- Joins both ends of an open toothed belt to a moving head, and leads the head's two-core ribbon, 0.7 mm thick, across from a cable channel.
- Datum: on the head bracket's rear face, midway between two M2 threads 16 mm apart; x along the travel, y rearward, z up.
- Bracket: 2 mm thick; screws M2 × 4.
- Belt: GT2, 2 mm pitch, 6 mm wide, from y 1.25 to 7.25; its lower run has the teeth upward, their roots at z -6.1. Tension: up to 25 N.
- A fixed plate spans y 9.6 to 11.6 and ends below at z -13.1. Behind it the ribbon's channel runs to y 16.1, open in front from z -18.5 up to that edge.
- The ribbon enters the bracket at x -7, near z -16.
- It reverses with every move. 1,500 a year.

The belt can't be closed in a loop here, so both ends push sideways into one toothed slot, 0.75 mm high behind the teeth. Ten grooves at 2 mm pitch in a body 22 mm wide give each end five teeth, and 25 N is then 5 N a tooth. No loose jaw or belt screw is needed.

Fine grooves and a springy grip suit moulded acetal, and the slot opens rearward, the way the mould draws. The two screw seats are 2 mm thick, so an M2 × 4 screw uses the bracket's full 2 mm of thread.

For the ribbon I let an arm reach down and back, 8 mm wide, from z -17.8 to -13.8. That passes 0.7 mm under the fixed plate and ends at y 15.4, inside the channel. A 0.55 mm slit at its tip pinches the 0.7 mm ribbon, so movement never pulls on the plug. A second slot along the arm's side leads the ribbon forward to the bracket.

CAD program (FreeCAD, mm):

```python
"""X belt clamp. Both ends of the belt are pushed into its toothed slot. The origin is on the bracket's rear face, midway between the two screws."""

import math
import FreeCAD as App
import Part
from FreeCAD import Vector

SIDES = (-1, 1)
Y = Vector(0, 1, 0)
WALL, DRAFT = 2.5, 0.6  # moulded housings
CLEAR = {2: 2.4, 2.2: 2.6, 2.5: 2.9, 2.9: 3.4, 3: 3.4, 4: 4.5}  # clearance holes
PULLEY_TEETH = 20
BELT_PITCH = 2
BELT_W = 6
BELT_IN = 0.254
PULLEY_R = PULLEY_TEETH * BELT_PITCH / (2 * math.pi)
IDLER_W = 8.5
X_SPACER = 10
RIBBON_GRIP = 0.55
BAR_Y = (78.4, 103.6)
BACK_T = 2
CHANNEL_T = 2
CHANNEL_Y = 82
X_Z = 314.5
RAIL_H = 8
RAIL_Y = CHANNEL_Y + CHANNEL_T
BELT_Y = RAIL_Y + X_SPACER + IDLER_W / 2
LANE_W = 4.5
LEAD_ARM_X, LEAD_ARM_Z = (-8, 0), (296.7, 300.7)
HEAD_T = 2
HEAD_Y = RAIL_Y + RAIL_H
LEAD_X = -7


def both(half, middle=0):
    return middle - half, middle + half


def block(x, z, span):
    return Part.makeBox(x[1] - x[0], span[1] - span[0], z[1] - z[0], Vector(x[0], span[0], z[0]))


def prism(outline, span):
    points = [Vector(x, span[0], z) for x, z in outline]
    return Part.Face(Part.makePolygon(points + points[:1])).extrude(Y * (span[1] - span[0]))


def lean(depth, angle=DRAFT):
    return depth * math.tan(math.radians(angle))


def drafted(x, z, span):
    """A prism that has its outline at the first end of span and narrows toward the second."""
    inset = lean(abs(span[1] - span[0]))
    low = (x, z)
    high = ((x[0] + inset, x[1] - inset), (z[0] + inset, z[1] - inset))
    if span[0] > span[1]:
        low, high = high, low
    (x1, z1), (x2, z2) = low, high
    return Part.makeWedge(x1[0], min(span), z1[0], z2[0], x2[0], x1[1], max(span), z1[1], z2[1], x2[1])


def rounds(centres, d, span):
    """Pins or bosses."""
    return [Part.makeCylinder(d / 2, span[1] - span[0], Vector(x, span[0], z), Y) for x, z in centres]


def belt_grooves(count):
    return [(k - (count - 1) / 2) * BELT_PITCH for k in range(count)]


LANE_Y = (BAR_Y[1] + BACK_T, BAR_Y[1] + BACK_T + LANE_W)
X_CLAMP_SCREWS = [(x, X_Z) for x in both(8)]
X_CLAMP_SEAT = 2
X_CLAMP_W = 22

grip, jaws = BELT_IN - PULLEY_R, [BELT_Y + s * BELT_W / 2 - HEAD_Y - HEAD_T for s in SIDES]
arm, reach = [z - X_Z for z in LEAD_ARM_Z], LANE_Y[1] - 0.7 - HEAD_Y - HEAD_T
screws = [(x, 0) for x, z in X_CLAMP_SCREWS]

clamp = block(both(X_CLAMP_W / 2), (-10.5, 3.7), (0, jaws[0]))
clamp = clamp.multiFuse([
    drafted(both(X_CLAMP_W / 2), (-10.5, grip - 0.75), jaws),
    drafted(both(X_CLAMP_W / 2), (grip, grip + 3), jaws),
    *rounds(screws, 5, (jaws[0], X_CLAMP_SEAT)),
    block(LEAD_ARM_X, (arm[0], -10.5), (0, WALL)),
    drafted(LEAD_ARM_X, arm, (WALL, reach)),
]).removeSplitter()

for x in belt_grooves(10):
    clamp = clamp.cut(prism([(x - 0.7, grip), (x + 0.7, grip), (x + 0.4, grip + 0.8), (x - 0.4, grip + 0.8)], jaws))

clamp = clamp.cut(block(both(X_CLAMP_W), both(RIBBON_GRIP / 2, sum(arm) / 2), (reach - 3, reach)))  # pinches the head's ribbon
clamp = clamp.cut(drafted((LEAD_ARM_X[0] - 2, LEAD_X + 1), both(RIBBON_GRIP / 2 + lean(reach), sum(arm) / 2), (reach, 0)))  # and leads it to the bracket

for hole in rounds(screws, CLEAR[2] - 0.2, (0, X_CLAMP_SEAT)):
    clamp = clamp.cut(hole)

result = clamp.removeSplitter()
Part.show(result)
```
